Two cast zinc shells of a small plug are closed for good at the rear by a pair of these, set on a hand-bench press. We need 400,000 a year.

Measured from the lower seat, the stack is 11.35 mm high. The hole is 1.2 mm at both ends and widens to about 1.4 at the seam, 5.35 mm up. The lower seat is the roof of a notch 2.2 mm long and 0.55 deep, open to the side; nothing may hang out of it. At the top is a countersink 1.6 mm across at the face, which narrows to the 1.2 hole 0.24 down, and the finished end must lie flush.

Expect up to 45 N on each, pulling the shells apart. The long shank must not swell or buckle while the end is being set. Indoor use, 0 to 70 °C.

The difficulty is setting one end of a long, thin pin without upsetting the rest. I use a semi-tubular rivet, cold headed in 5052-H32 aluminium, with a 1.1 shank for the 1.2 hole.

The tail has a 0.6 bore, 0.8 deep. Its ring is 0.67 mm² against 0.95 for the solid shank. At a yield of about 193 MPa the tail gives at 129 N and the shank at 183 N, so a 90° punch flares the tail first. Set, it fills the countersink to 1.6 and ends flush.

At 45 N the hollow section sees 45 / 0.67 = 67 MPa. The thin flare is the weaker point, so its pull-through has to be measured.

The flat head is 1.9 across and 0.45 thick. It fits the 2.2 notch and stays 0.1 inside its mouth.

The model, in CadQuery:

```python
"""Rivet. Semi-tubular, as set: a flat head under z = 0, and the hollow tail flared into its countersink by a 90 degree punch."""

import cadquery as cq

BLOCK_LOW = -1.4
BLOCK_HIGH = 10.5
RIVET_D = 1.1
RIVET_HOLE = 1.2
FLARE_D = 1.6
FLARE_H = 0.3  # depth at which the countersink's cone would narrow to the shank's 1.1; it meets the 1.2 hole at 0.24
NOTCH_H = 0.55
HEAD_D, HEAD_H = 1.9, 0.45  # the rivet's head in its notch
TAIL_BORE, TAIL_DEPTH = 0.6, 0.8  # the rivet's hollow tail, which flares before its shank upsets
RIVET_SEAT = BLOCK_LOW + NOTCH_H

grip = BLOCK_HIGH - RIVET_SEAT
lip, wall = FLARE_H * (FLARE_D - RIVET_HOLE) / (FLARE_D - RIVET_D), (RIVET_D - TAIL_BORE) / 2
rivet = (
    cq.Workplane("XZ")
    .polyline([
        (0, -HEAD_H),
        (HEAD_D / 2, -HEAD_H),
        (HEAD_D / 2, 0),
        (RIVET_D / 2, 0),
        (RIVET_D / 2, grip - TAIL_DEPTH),
        (RIVET_HOLE / 2, grip - lip),
        (FLARE_D / 2, grip),
        (RIVET_D / 2, grip),
        (TAIL_BORE / 2, grip - wall),
        (TAIL_BORE / 2, grip - TAIL_DEPTH),
        (0, grip - TAIL_DEPTH),
    ])
    .close()
    .revolve(360, (0, 0, 0), (0, 1, 0))
)

result = rivet
```
